- Main block of a lathe parting blade holder; 1,500 a year.
- Datum: x rearward from the nose, y inward from the blade side, z up from the underside.
- Post dovetail: upright, centred at x 38.1; groove 45.5 wide at floor, 37 at mouth, 10.6 deep, 60°.
- Blade: 17.46 high, 3.18–3.97 thick, inner face at y 4.76. Seat starts at z 7.7, falls 4° rearward. Top 4 mm may be 0.4 proud.
- Clamp wedge: 13.3 high, 17.5 long, y 0–16.45, round inner end. Axis starts at x 6.6, z 32.3, falls 15°; travel at least 15. Jaw leans 5°.
- Wedge screw: M8 × 1 left-hand here, same axis, y 11; rear end works 54–63 from the axis start; key from rear.
- Height stud: M10 × 1, upright, x 38.1, y 12.5; 8.6 diameter plain point, 2.5 long.
- Loads: wedge 7 kN up, blade 6 kN down, both double when overtightened; cutting 2.5 kN at seat's nose.
- Coolant, chips. Maximum 85 long, 36 thick.

Blade, screw and dovetail have to pass one another within the thickness. Channel and relief take 5.26 mm, then come 1.24 of wall, a 9 mm bore, 5.65 of steel and the 10.6 mm groove: 31.75 mm in all.

I mill it from 42CrMo4 bar, harden it against bruising, grind dovetail, blade wall and ledge, and blacken it. Groove and channel are open at both ends for cutter and wheel.

The ledge leans 5° like the jaw, so the blade is pushed to the wall. That wall bears from 2 to 12 mm above the ledge and is relieved 0.5 mm above for the blade's head.

The pocket is 13.5 high, 16.5 deep and 36 long, which gives the wedge over 18 mm of travel. Its round end suits the cutter. The nose leans back square to it, so the wedge's flat end can sit flush.

The left-hand thread runs from 46 to 58 mm along the axis, between clearance bores. The stud hole stops at 11 mm, leaving 1.3 mm above the pocket.

The part in OpenSCAD (millimetres):

```openscad
// Body.

$fn = 96;

LENGTH = 76.2;
THICK = 31.75;
HEIGHT = 44.45;
EDGE = 0.8;  // chamfer on the outer edges
FOOT = 7.7;  // upright part of the nose; the ledge starts at its top
SLOPE = 15;  // lean of the nose, and fall of the pocket
BLADE_RISE = 4;
CHANNEL_H = 19;
CHANNEL_DEEP = 4.76;
// the wall bears between these heights; above is room for a T blade's head
RELIEF_W = 2;
WALL_H = 12;
RELIEF_DEEP = 0.5;
UNDERCUT = 5;  // ledge and jaw hook the blade's edges and draw it onto the wall
DOVETAIL_W = 45.5;
DOVETAIL_DEEP = 10.6;
DOVETAIL_ANGLE = 60;
DOVETAIL_MOUTH = 37;
RUN_OUT = 1;  // for the grinding wheel at the root of each flank
POCKET_UP = 25.5;  // from the foot up the nose to the pocket's middle
POCKET_L = 36;
POCKET_W = 13.5;
POCKET_DEEP = 16.5;
POCKET_R = 0.5;
SCREW_Y = 11;
// left-hand thread between two counterbores
CLEAR_D = 9;
NUT_FROM = 46;
NUT_TO = 58;
DRILL_POINT = 118;  // the front counterbore's cone leads the screw into that thread
SCREW_D = 8;
PITCH = 1;
SINK = 0.4;  // chamfer at the mouths of tapped holes
STUD_D = 10;
STUD_X = LENGTH / 2;
STUD_Y = 12.5;
// depths of the blind hole and of its thread
STUD_IN = 11;
STUD_TAP = 9.5;
UP_NOSE = [sin(SLOPE), 0, cos(SLOPE)];
MOUTH = [0, 0, FOOT] + UP_NOSE * POCKET_UP;  // middle of the pocket's mouth, on the front face
EPS = 0.01;

// Stands a front view up, between two depths.
module upright(from, to) {
    translate([0, to, 0])
        rotate([90, 0, 0])
            linear_extrude(to - from)
                children();
}

// The body seen from the front.
module body_outline() {
    lean = (HEIGHT - FOOT) * tan(SLOPE);
    polygon([
        [EDGE, 0], [LENGTH - EDGE, 0],
        [LENGTH, EDGE], [LENGTH, HEIGHT - EDGE],
        [LENGTH - EDGE, HEIGHT], [lean + EDGE, HEIGHT],
        [lean - EDGE * UP_NOSE[0], HEIGHT - EDGE * UP_NOSE[2]],
        [0, FOOT], [0, EDGE]
    ]);
}

// The bearing part of the channel's wall, seen from the front, its ends moved out by grow.
module wall_outline(grow) {
    intersection() {
        translate([0, FOOT])
            rotate(-BLADE_RISE)
                translate([-1.5 * LENGTH, RELIEF_W])
                    square([3 * LENGTH, WALL_H - RELIEF_W]);
        offset(delta = grow) body_outline();
    }
}

module block() {
    hull() {
        upright(0, THICK) offset(delta = -EDGE) body_outline();
        upright(EDGE, THICK - EDGE) body_outline();
    }
}

// The dovetail seen from above: the flanks, and the neck between the lips.
floor_y = THICK - DOVETAIL_DEEP;
land_y = floor_y + (DOVETAIL_W - DOVETAIL_MOUTH) / 2 * tan(DOVETAIL_ANGLE);

module dovetail_flanks() {
    polygon([
        [STUD_X - DOVETAIL_MOUTH / 2, land_y],
        [STUD_X - DOVETAIL_W / 2, floor_y],
        [STUD_X + DOVETAIL_W / 2, floor_y],
        [STUD_X + DOVETAIL_MOUTH / 2, land_y]
    ]);
}

module dovetail_neck() {
    translate([STUD_X - DOVETAIL_MOUTH / 2, land_y - EDGE])
        square([DOVETAIL_MOUTH, THICK - land_y + 2 * EDGE]);
}

// Chamfer around a convex opening in the bottom face.
module lead_in() {
    hull() {
        translate([0, 0, -2 * EPS])
            linear_extrude(EPS) offset(delta = EDGE + EPS) children();
        translate([0, 0, EDGE + EPS])
            linear_extrude(EPS) offset(delta = -EPS) children();
    }
}

module dovetail_ends() {
    lead_in() dovetail_flanks();
    lead_in() dovetail_neck();
}

// Dovetail, with a lead-in at both ends
module dovetail() {
    translate([0, 0, -EPS])
        linear_extrude(HEIGHT + 2 * EPS) {
            dovetail_flanks();
            dovetail_neck();
            for (side = [-1, 1])
                translate([STUD_X + side * (DOVETAIL_W - RUN_OUT) / 2, floor_y + RUN_OUT / 2])
                    square(RUN_OUT, center = true);
        }
    dovetail_ends();
    translate([0, 0, HEIGHT]) mirror([0, 0, 1]) dovetail_ends();
}

// The wall that the blade lies on, chamfered at both ends
module wall() {
    hull()
        for (grow = [-RELIEF_DEEP, RELIEF_DEEP]) {
            y = CHANNEL_DEEP + RELIEF_DEEP + grow;
            upright(y, y + EPS) wall_outline(grow);
        }
}

// Blade channel with its undercut ledge
module channel() {
    deep = CHANNEL_DEEP + RELIEF_DEEP;
    difference() {
        translate([0, 0, FOOT])
            rotate([0, BLADE_RISE, 0])
                rotate([90, 0, 90])
                    linear_extrude(4 * LENGTH, center = true)
                        polygon([
                            [-EPS, EPS * tan(UNDERCUT)],
                            [deep, -deep * tan(UNDERCUT)],
                            [deep, CHANNEL_H],
                            [-EPS, CHANNEL_H]
                        ]);
        wall();
    }
}

// Wedge pocket, with a radius at its root
module pocket() {
    r = POCKET_W / 2;
    translate(MOUTH)
        rotate([0, SLOPE, 0])
            rotate([-90, 0, 0])
                hull()
                    for (side = [-1, 1])
                        translate([side * (POCKET_L - r), 0, 0])
                            rotate_extrude()
                                hull() {
                                    translate([0, -EPS]) square([r, POCKET_DEEP - POCKET_R + EPS]);
                                    square([r - POCKET_R, POCKET_DEEP]);
                                    translate([r - POCKET_R, POCKET_DEEP - POCKET_R]) circle(POCKET_R);
                                }
}

// Screw bore, open at the rear for the key
module screw_bore() {
    cone_h = (CLEAR_D - SCREW_D) / 2 / tan(DRILL_POINT / 2);
    translate(MOUTH + [0, SCREW_Y, 0])
        rotate([0, 90 + SLOPE, 0])
            rotate_extrude()
                polygon([
                    [0, -EPS], [CLEAR_D / 2, -EPS],
                    [CLEAR_D / 2, NUT_FROM], [SCREW_D / 2, NUT_FROM + cone_h],
                    [SCREW_D / 2, NUT_TO], [CLEAR_D / 2, NUT_TO],
                    [CLEAR_D / 2, LENGTH], [0, LENGTH]
                ]);
}

// Stud hole
module stud_hole() {
    drill_r = (STUD_D - PITCH) / 2;
    translate([STUD_X, STUD_Y, HEIGHT])
        rotate_extrude()
            polygon([
                [0, EPS], [0, -STUD_IN],
                [drill_r, -STUD_IN], [drill_r, -STUD_TAP],
                [STUD_D / 2, -STUD_TAP], [STUD_D / 2, -SINK],
                [STUD_D / 2 + SINK, 0], [STUD_D / 2 + SINK, EPS]
            ]);
}

difference() {
    block();
    dovetail();
    channel();
    pocket();
    screw_bore();
    stud_hole();
}
```
